A ring magnet has to be held on a motor's shaft, with a path for its flux behind it. This part does both.

- Magnet: 7.0 mm bore, 10.4 mm outside, 8 mm long, six poles, about 0.5 T at its outer face. It is brittle and cannot be pressed on.
- Shaft: hardened steel, with a seat of 2.014 to 2.020 mm.
- A spacer of 3.2 mm outside diameter meets the front end.
- Torque between magnet and shaft: 20 mN m at most.
- Speed: 8,700 rpm, both ways.
- The magnet should be supported over at least 7 mm of its length.
- Dry air, about 80 °C.
- Number needed: 200,000 a year.

The flux under a magnet that turns with the core is steady, so solid iron does and laminations would gain nothing. A plain ring in this number is cheapest pressed from soft iron powder, sintered, and sized in the bore.

It is 6.9 mm outside, which leaves 0.05 mm all round for glue and puts no hoop stress in the magnet. It is 8 mm long, like the magnet. The bore is 2.000–2.010 mm, so the fit on the seat is 0.004 to 0.020 mm tight. Even the loosest gives about 110 MPa of pressure and, at a friction of 0.1, some 500 mN m of grip against the 20 needed.

Half a pole's flux turns back through the 2.45 mm wall: 0.5 x 5.45 / 2 / 2.45 is under 0.6 T, far from saturation.

The edges have 0.3 mm chamfers, each ending in a flat of 0.15 mm so that the powder punches have no feather edge.

CAD program (FreeCAD, mm):

```python
"""Rotor core."""

import FreeCAD as App
import Part
from FreeCAD import Vector

ROTOR_BORE, CORE_D, CORE_CHAMFER, LAND = 2.0, 6.9, 0.3, 0.15
MAGNET_L = 8.0


def section(corners):
    """A half section (radius, depth) to revolve about the axis."""
    points = [Vector(r, 0, z) for r, z in corners]
    return Part.Face(Part.makePolygon(points + points[:1]))


CORE_END = [(ROTOR_BORE / 2, CORE_CHAMFER), (ROTOR_BORE / 2 + LAND, CORE_CHAMFER), (ROTOR_BORE / 2 + LAND + CORE_CHAMFER, 0),
            (CORE_D / 2 - LAND - CORE_CHAMFER, 0), (CORE_D / 2 - LAND, CORE_CHAMFER), (CORE_D / 2, CORE_CHAMFER)]
CORE_SECTION = CORE_END + [(r, MAGNET_L - z) for r, z in reversed(CORE_END)]

core = section(CORE_SECTION).revolve(Vector(0, 0, 0), Vector(0, 0, 1), 360)

result = core
Part.show(result)
```
